This rib closes the end of an aircraft's centre wing, where the outer wing plugs on. Two per aircraft, 120 a year.

Measure x forward from mid-chord and z up from the chord line. Two aluminium tubes are bonded through it: 55 mm at x 120, and 20 mm at x -120, both at z 8. Between them, at x -5, z 8, sits a connector frame of 78 x 36 mm.

The shells' inner faces lie at these heights, above and below: x 237, 44 and 20; x 119, 57 and 27; x 1, 49 and 24; x -117, 33 and 16. The nose is at x 296 and the trailing edge at x -296. Two M2 screws at x -101 and x -31 pull the upper shell down; each needs a bonded metal block 10 mm wide and 8 mm deep.

In hover a full yaw command pushes one tube up and the other down with 810 N.

The connector's opening sits right in the path of the 810 N, so that section sizes the rib. At x -31, under a screw block, about 11 mm of rib remains above the opening and 12 mm below. In 9 mm plywood the mean shear is 810 / (23 x 9) = 3.9 MPa. A 4 mm sheet would see 8.8 MPa, about what birch plywood bears in shear. The narrow strips also bend, and that is the harder case. With half the load on each, and half the opening as lever, the moment is 405 x 39 = 15,800 N mm; on a bare strip of 9 x 12 mm that makes 73 MPa, where birch plywood bears about 40. The connector frame has walls 5 mm thick, of glass-filled PBT about as stiff as the plywood. Bonded on, they make the strip 17 mm deep, and the stress falls to 15,800 / (9 x 17 x 17 / 6) = 36 MPa. That is a thin margin. So the rib must not be loaded until the connector frame is bonded in all round to share the bending, and a load test with the frame in place has to confirm it.

Laser-cut birch plywood gives the profile and all openings in one cut, and it bonds well to the shells and tubes. At the rib's outboard face the outline lies 0.15 mm inside the shells for glue, and the tube holes are 0.25 mm over size. The centre wing's shells grow fuller toward the fuselage, so at the inboard face the glue line opens to 0.6 mm or more and needs a gap-filling epoxy. Thickness also widens the bond round each tube.

Ahead of the large tube the load is low, so a 76 x 40 mm slot lightens the nose. Two notches in the upper edge take the screw blocks.

CAD program (FreeCAD, mm):

```python
"""Centre rib. Its x runs forward from the hinge line, 211.1 mm behind mid-chord; its y is the height above the chord line."""

import math
import FreeCAD as App
import Part
from FreeCAD import Vector

BOND = 0.15  # glue line
GLUED_BORE = 0.25  # added to a tube's diameter for the hole it is bonded in
SEAM = 0.5  # gap round what comes off
HULL_WALL = 1.3
EDGE_R, ROOT_EDGE_R = 3, 5.5  # rounds of the trailing edges
ROOT_Y, TIP_Y = 420, 2000
WING_LEAD, WING_TRAIL = (296, 170), (-296, -222)  # x at ROOT_Y and TIP_Y
WING_UP, WING_LOW = 0.095, 0.045  # heights over and under the chord, as parts of it
FLARE_Y, FLARE_LEAD, FLARE_TRAIL, FLARE_UP, FLARE_LOW = 110, 150, 70, 0.6, 0.3  # the blend into the fuselage
SPAR_X, REAR_SPAR_X, SPAR_Z, LOOM_X = 120, -120, 8, -5
SOCKET_D, REAR_SOCKET_D = 55, 20
JOINT_PLY = 9  # the two ribs at each wing joint carry the boom's torque between spar and dowel, past the connector's window
PLUG = (66, 24, 18)
PLUG_ROUND = 2
FRAME_RIM = 6
SKIN_SCREWS = (110, 180)  # ahead of the hinge line
SCREW_BLOCK = (10, 4, 8)  # takes each of them, bonded in a notch of the rib
FLAP_CHORD = 85


def steps(a, b, count):
    return [a + (b - a) * k / count for k in range(count + 1)]


def foil(lead, trail, height, u, edge=EDGE_R):
    """Half an aerofoil as (x, z): u 0 to 1 from the nose to the straight tail wedge's end."""
    naca = lambda t: 2.969 * math.sqrt(t) - 1.26 * t - 3.516 * t**2 + 2.843 * t**3 - 1.015 * t**4
    wedge = math.atan(1.85 * height)
    if u < 0:  # straight on past the chord plane
        return lead, 3.04 * height * (lead - trail) * u
    chord, t = lead - trail - edge * (1 - math.sin(wedge)), u * u
    full = naca(1.05 * t) if t < 0.714 else naca(0.7497) * (1 - t) / 0.286
    return lead - chord * t, height * chord * full + edge * math.cos(wedge) * (1 - (1 - min(t / 0.714, 1)) ** 2)


def between(ends, t):
    return ends[0] + (ends[1] - ends[0]) * t


def wing_row(y):
    """Leading x, trailing x, upper and lower height of the left wing."""
    t = (y - ROOT_Y) / (TIP_Y - ROOT_Y)
    return between(WING_LEAD, t), between(WING_TRAIL, t), WING_UP, WING_LOW


def root_row(y):
    """The same for the centre wing, which flares out toward the fuselage."""
    (lead, trail, up, low), flare = wing_row(y), (max(ROOT_Y - y, 0) / (ROOT_Y - FLARE_Y)) ** 2.5
    edge = EDGE_R + (ROOT_EDGE_R - EDGE_R) * math.tanh(max(ROOT_Y - y, 0) / 50)
    return lead + FLARE_LEAD * flare, trail - FLARE_TRAIL * flare, up * (1 + FLARE_UP * flare), low * (1 + FLARE_LOW * flare), edge


def panel(row, side, y, u):
    """A point of the upper (1) or lower (-1) face of a wing whose chord plane is z = 0 and whose span is y."""
    lead, trail, up, low, *edge = row(y)
    x, z = foil(lead, trail, up if side > 0 else low, u, *edge)
    return Vector(x, y, side * z)


def inset(row, side, y, u, wall):
    """The point of the same section that lies one wall under the skin."""
    here = panel(row, side, y, u)
    before = (here - panel(row, side, y, u - 1e-4)).normalize()
    after = (panel(row, side, y, u + 1e-4) - here).normalize()
    tangent = (before + after).normalize()
    along = (panel(row, side, y + 0.2, u) - panel(row, side, y - 0.2, u)).normalize()
    step = along.cross(tangent).normalize() * (-side * wall)
    return here + step - along * (step.y / along.y)


def solve(rises, low, high):
    """Where a rising function passes zero."""
    for _ in range(30):
        middle = (low + high) / 2
        if rises(middle) < 0:
            low = middle
        else:
            high = middle
    return low


def spline(points):
    curve = Part.BSplineCurve()
    curve.interpolate(Points=points, Parameters=[float(k) for k in range(len(points))])
    return curve.toShape()


def slot(length, height, x, z, thick):
    """A cutter with round ends, through the whole plate."""
    r, half = height / 2, length / 2 - height / 2
    a, b = Vector(x - half, z - r, -thick), Vector(x + half, z - r, -thick)
    c, d = Vector(x + half, z + r, -thick), Vector(x - half, z + r, -thick)
    wire = Part.Wire([
        Part.LineSegment(a, b).toShape(),
        Part.Arc(b, Vector(x + half + r, z, -thick), c).toShape(),
        Part.LineSegment(c, d).toShape(),
        Part.Arc(d, Vector(x - half - r, z, -thick), a).toShape(),
    ])
    return Part.Face(wire).extrude(Vector(0, 0, 2 * thick))


RIB_WINDOWS = ((206, 11, 76, 40),)  # x, z, length, height

y, thick = ROOT_Y - SEAM - JOINT_PLY / 2, JOINT_PLY
passes = [(SPAR_X, SPAR_Z, SOCKET_D), (REAR_SPAR_X, SPAR_Z, REAR_SOCKET_D)]
wall = HULL_WALL + BOND  # how far the rib's edge lies under the skin
sweep = (WING_TRAIL[1] - WING_TRAIL[0]) / (TIP_Y - ROOT_Y)
hinge_x = wing_row(y)[1] + FLAP_CHORD * math.hypot(1, sweep)
on_rib = lambda x: x - hinge_x


def top(x):
    """The skin over the rib, seen from the rib."""
    u = solve(lambda u: x + hinge_x - panel(root_row, 1, y, u).x, 0, 1)
    return Vector(x, panel(root_row, 1, y, u).z, 0)


curves = []
for side in (1, -1):
    points = []
    for u in steps(0, 0.985, 18):
        p = inset(wing_row, side, y + thick / 2, u, wall)
        points.append(Vector(on_rib(p.x), p.z if u else 0, 0))
    curves.append(points[::-side])
curves[0][-1] = curves[1][0] = Vector(min(curves[0][-1].x, curves[1][0].x), 0, 0)

outline = Part.Wire([
    spline(curves[0]),
    spline(curves[1]),
    Part.LineSegment(curves[1][-1], curves[0][0]).toShape(),
])
rib = Part.Face(outline).extrude(Vector(0, 0, thick)).translated(Vector(0, 0, -thick / 2))

cutters = []
for x, z, d in passes:
    cutters.append(Part.makeCylinder((d + GLUED_BORE) / 2, 2 * thick, Vector(on_rib(x), z, -thick)))

rim = 2 * FRAME_RIM + BOND
length, height = PLUG[0] + rim, PLUG[1] + rim
plug = Part.makeBox(length, height, 2 * thick, Vector(on_rib(LOOM_X) - length / 2, SPAR_Z - height / 2, -thick))
cutters.append(plug.makeFillet(PLUG_ROUND, [e for e in plug.Edges if e.BoundBox.ZLength > thick]))

for x, z, length, height in RIB_WINDOWS:
    cutters.append(slot(length, height, on_rib(x), z, thick))

for x in SKIN_SCREWS:
    length, height = SCREW_BLOCK[0] + BOND, 2 * (wall + SCREW_BLOCK[2] + BOND / 2)
    slope = top(x + 1) - top(x - 1)
    notch = Part.makeBox(length, height, 2 * thick, Vector(-length / 2, -height / 2, -thick))
    notch = notch.rotated(Vector(0, 0, 0), Vector(0, 0, 1), math.degrees(math.atan2(slope.y, slope.x)))
    cutters.append(notch.translated(top(x)))

result = rib.cut(cutters)
Part.show(result)
```
